Service staff reach the motor end of a wafer rinser from behind. The cabinet's rear opening needs a removable cover that lets the lines passing through it stay connected.

Datum: middle of the opening's lower edge; x to the right as drawn, z up, mm.
- Opening: 406.3 wide and 261 high, between plastic side walls.
- M5 threads at (±119, 253) and (0, 10). Their seats are 6.35 inside the cabinet's rear edges, beyond which the cover mustn't project.
- The cam and disc to be serviced turn at up to 3,000 rpm and sweep up to 86 across. Their shaft's axis crosses the cover's outer face at (0, 92) and rises inward at 10°.
- Two 9.53 tubes leave at x = -165 to -140, up to 20 high. A 15 mm cable bundle leaves at about x = 157, just above the lower edge, and a 4.5 mm lead at x = 175, 80 high.
- Two-pole snap-in socket, 10 × 17 hole, at (-81, 93).
- Exhaust duct, 35 bore, at (168.5, 230), on a polypropylene block.
- Indoor use, hand loads only. 150 a year.

Two slots open at the lower edge do most of the work: the panel lifts off over tubes and cables that stay connected. The socket's own short lead is unplugged as the panel comes away. The left slot is 32 mm wide and 23 mm high. The right one is 41 mm wide, with a narrow slit running on up to 90 mm for the single lead.

The panel is routed from 6.35 mm polypropylene, which fills the depth in front of the seats exactly and lets the exhaust block be welded on. At 405.3 mm wide it has 0.5 mm of play on each side, and 1 mm at the top.

Centred on the shaft are 195 holes of 5 mm, 13 across and 15 up at 10 mm pitch, which let air through but no finger. An open window of 130 × 150 mm would let fingers and a spanner reach round the 86 mm parts with the panel on. Closing this side to operators wouldn't protect service staff: the parts turn at up to 3,000 rpm less than 20 mm behind the outer face. They stay over 10 mm behind the sheet, where ISO 13857 asks for 5 mm at round holes of this size. Staff take the panel off for this work, once the mains is unplugged and the shaft has stopped.

Three screws hold it. Their heads sit in recesses 11 mm across and 3 mm deep, which leave 3.35 mm of sheet under each head.

CAD program (build123d, mm):

```python
"""Rear panel."""

from functools import cache
from math import cos, radians
from build123d import *

SHEET, BOARD, SLAB = 6.35, 12.7, 19.05
CLEAR = {3: 3.4, 4: 4.5, 5: 5.5, 6: 6.6, 8: 9}
WIDTH = 419
DECK_Z = 580
INSIDE_W = WIDTH - 2 * SHEET
BASE_Z = DECK_Z + SLAB
TILT, AXIS_Z = 10, 691  # the rotor axis rises toward the door from this height at the rear face
COS = cos(radians(TILT))
BAY_Z = 873
BAY_Y = (BAY_Z - AXIS_Z) * COS
GUARD_HOLE, GUARD_PITCH, GUARD_GRID = 5, 10, (13, 15)  # air passes these holes, but no finger reaches the turning parts
PANEL_SCREWS, PANEL_RECESS, PANEL_SUNK = [(-119, 852), (119, 852), (0, 609)], 11, 3
TUBE_SLOT, CABLE_SLOT, CABLE_SLIT = (-170, -138, 622), (139, 180, 633), (170, 689)  # x from, x to, top; x from, top
EXHAUST_AT = (168.5, 829)
EXHAUST_D = 35
SOCKET_AT = (-81, 692)
SOCKET_HOLE = (10, 17)
X, Y, Z = Vector(1, 0, 0), Vector(0, 1, 0), Vector(0, 0, 1)
ON_FLOOR = (Align.CENTER, Align.CENTER, Align.MIN)


def outline(points):
    """A polygon through (x, y), or (x, y, corner radius)."""
    with BuildSketch() as sketch:
        Polygon(*[p[:2] for p in points], align=None)
        for p in points:
            if len(p) > 2:
                fillet(sketch.vertices().sort_by_distance((p[0], p[1], 0))[0], p[2])
    return sketch.sketch


def prism(points, start, end, axis="Z", mode=Mode.ADD):
    """An outline on the other two axes (X: y, z; Y: x, z; Z: x, y), extruded from start to end."""
    plane, way = {"X": (Plane.YZ, X), "Y": (Plane.XZ, Y), "Z": (Plane.XY, Z)}[axis]
    extrude(Pos(way * start) * (plane * outline(points)), end - start, dir=way, mode=mode)


def grid_of(dx, dy, nx=2, ny=2):
    return [((i - (nx - 1) / 2) * dx, (j - (ny - 1) / 2) * dy) for i in range(nx) for j in range(ny)]


def facing(at, way, across=None):
    return Plane(Vector(at), x_dir=across, z_dir=way).location


def boss(places, way, d, length, mode=Mode.ADD):
    with Locations(*[facing(p, way) for p in places]):
        Cylinder(d / 2, length, align=ON_FLOOR, mode=mode)


def drill(places, way, d, depth):
    boss(places, way, d, depth, Mode.SUBTRACT)


def at_z(points, z):
    return [(p[0], p[1], z) for p in points]


def rounded(width, height, r, x=0.0, y=0.0):
    return [(x + i * width / 2, y + j * height / 2, r) for i, j in ((1, 1), (-1, 1), (-1, -1), (1, -1))]


PANEL_TOP = AXIS_Z + (BAY_Y - BOARD) / COS - 1


@cache
def make_rear_panel():
    """Drawn flat, its outer face at z = 0. x is the brief's; y is the height above the floor, 599.05 more than the brief's z."""
    half, slit = INSIDE_W / 2 - 0.5, (CABLE_SLOT[1] - CABLE_SLIT[0]) / 2 - 0.5
    with BuildPart() as part:
        prism([(-half, BASE_Z), (TUBE_SLOT[0], BASE_Z), (TUBE_SLOT[0], TUBE_SLOT[2], 2), (TUBE_SLOT[1], TUBE_SLOT[2], 2), (TUBE_SLOT[1], BASE_Z),
               (CABLE_SLOT[0], BASE_Z), (CABLE_SLOT[0], CABLE_SLOT[2], 2), (CABLE_SLIT[0], CABLE_SLOT[2]), (*CABLE_SLIT, slit), (CABLE_SLOT[1], CABLE_SLIT[1], slit), (CABLE_SLOT[1], BASE_Z),
               (half, BASE_Z), (half, PANEL_TOP), (-half, PANEL_TOP)], -SHEET, 0)
        drill([(x, AXIS_Z + y, 0) for x, y in grid_of(GUARD_PITCH, GUARD_PITCH, *GUARD_GRID)], -Z, GUARD_HOLE, SHEET)
        prism(rounded(*SOCKET_HOLE, 2, *SOCKET_AT), -SHEET, 0, mode=Mode.SUBTRACT)
        drill([(*EXHAUST_AT, 0)], -Z, EXHAUST_D, SHEET)
        drill(at_z(PANEL_SCREWS, 0), -Z, CLEAR[5], SHEET)
        drill(at_z(PANEL_SCREWS, 0), -Z, PANEL_RECESS, PANEL_SUNK)
    return part.part


result = make_rear_panel()
```
